- Seals the front of an industrial plug against the rim of its socket, under 1 m of water when locked.
- Seat: a groove 68.6 mm in diameter and 3 mm wide, between a 69.5 mm shroud and a flat flange.
- To get there it passes the shroud's mouth, 69.2 mm across, where a key 8 mm wide stands out to radius 40.5 mm.
- The flange backs it fully only out to 86.5 mm diameter, because of two notches. Lugs pass outside 87.5 mm.
- Socket makers place their rims differently, so a wide sealing band is useful.
- It must stay on when unplugged, without adhesive, and be replaceable by hand.
- Rain, sun and mud; 30,000 a year.

A flat ring is enough, since both faces that it seals are flat. EPDM stands sun and water, and a steel-rule die cuts it from 3 mm strip in one stroke.

The bore is 67.2 mm. On the 68.6 mm seat that is a 2% stretch, which holds the ring in its groove without glue. Going over the key it stretches by about 5%, easy by hand.

The outside is 83.5 mm. This uses most of the backed width, yet as cut it stays 1.5 mm inside the notches' floor and 2 mm inside the passing lugs; the stretch takes up less than 0.7 mm of that. The band outside the shroud is 7 mm wide, for rims of different makers.

The model, in OpenSCAD:

```openscad
// Face gasket.

$fn = 192;

gasket_r = 41.75;
gasket_t = 3;
gasket_bore_r = 33.6;  // stretched 2% into its groove

module gasket() {
    linear_extrude(gasket_t)
        difference() {
            circle(gasket_r);
            circle(gasket_bore_r);
        }
}

gasket();
```
